- Covers the front of a wafer machine round its two load locks, toward the clean room. 12 a year.
- Positions are from the machine's centre line and the floor.
- It lies on a frame of 50 mm tubes, outer edges at ±855 and 2224 high. The panel below ends at 733.5. The frame is tapped M5 at ±835 (746, 1070, 1392, 1725 high), at 0 (1070, 1392), and 2206 high at ±167, ±501 and ±835.
- Lock fronts, centred at ±375, stand up to 20 mm proud of the frame: each is 380 wide from 1030 to 1675 high, plus a round flange 464 in diameter centred at 1269.
- Door sliders, 24 wide, run 257 mm to either side of each lock's centre. With their air fittings they sweep from 834 to 1309 high.
- The locks are in place before the panel; the lock doors follow. It must come off for service without moving the locks.

With a tube frame behind it, the panel needs no folds of its own. It is a flat 2.5 mm DC01 sheet, 1710 x 1489.5 mm, laser cut in one piece with all its openings, and painted.

- **Lock openings:** a 472 mm circle joined to a 384 x 649 mm rectangle. That leaves 4 mm round the flange and 2 mm round the rest, so the sheet slides on over the lock fronts from the clean-room side.
- **Slider slots:** four, 28 mm wide, from 826 to 1310 high. Each slider has 2 mm at either side and 1 mm at the top of its stroke.
- **Weak spot:** between slot and round opening the sheet narrows to 243 - 236 = 7 mm, so it has to be handled with care until it is screwed on.
- **Fixing:** sixteen 5.5 mm holes for M5 screws from the front. Two are on the middle upright and steady the sheet between the locks.

The part in CadQuery (millimetres):

```python
"""Upper centre panel."""

import cadquery as cq


def grid(us, vs):
    return [(u, v) for u in us for v in vs]


def both(half, middle=0):
    return (middle - half, middle + half)


CLEAR = {3: 3.4, 4: 4.5, 5: 5.5, 6: 6.6, 8: 9, 10: 11, 12: 13.5, 16: 17.5, 20: 22}
SKIN = 2.5
PANEL_Z = 35
SEAM_Z = 2230
SEAM = 12
PANEL_H = SEAM_Z - SEAM / 2 - PANEL_Z
STRIP_X = 920
STRIP_W = 130
CENTRE_HALF = STRIP_X - STRIP_W / 2
SPLIT_Z = 734
FACE_SCREW_X = [-835 + 334 * k for k in range(6)]
UPPER_SCREWS = grid(FACE_SCREW_X, [2206]) + grid(both(FACE_SCREW_X[-1]), (746, 1070, 1392, 1725)) + grid([0], (1070, 1392))
LOCK_X, LOCK_Z, LOCK_W, LOCK_TOP, LOCK_LOW, LOCK_RING = 375, 1269, 380, 1675, 1030, 464
SLOT_X, SLOT_W, SLOT_Z = 257, 28, (826, 1310)


def make_upper_centre_panel():
    bottom, top = SPLIT_Z + 0.5, PANEL_Z + PANEL_H
    slots = [(slot, sum(SLOT_Z) / 2) for x in both(LOCK_X) for slot in both(SLOT_X, x)]
    return (
        cq.Workplane("XZ")
        .moveTo(0, (bottom + top) / 2)
        .rect(2 * CENTRE_HALF, top - bottom)
        .extrude(SKIN)
        .pushPoints(UPPER_SCREWS)
        .circle(CLEAR[5] / 2)
        .cutBlind(SKIN)
        .pushPoints(grid(both(LOCK_X), [LOCK_Z]))
        .circle((LOCK_RING + 8) / 2)
        .cutBlind(SKIN)
        .pushPoints(grid(both(LOCK_X), [(LOCK_LOW + LOCK_TOP) / 2]))
        .rect(LOCK_W + 4, LOCK_TOP - LOCK_LOW + 4)
        .cutBlind(SKIN)
        .pushPoints(slots)
        .rect(SLOT_W, SLOT_Z[1] - SLOT_Z[0])
        .cutBlind(SKIN)
    )


result = make_upper_centre_panel()
```
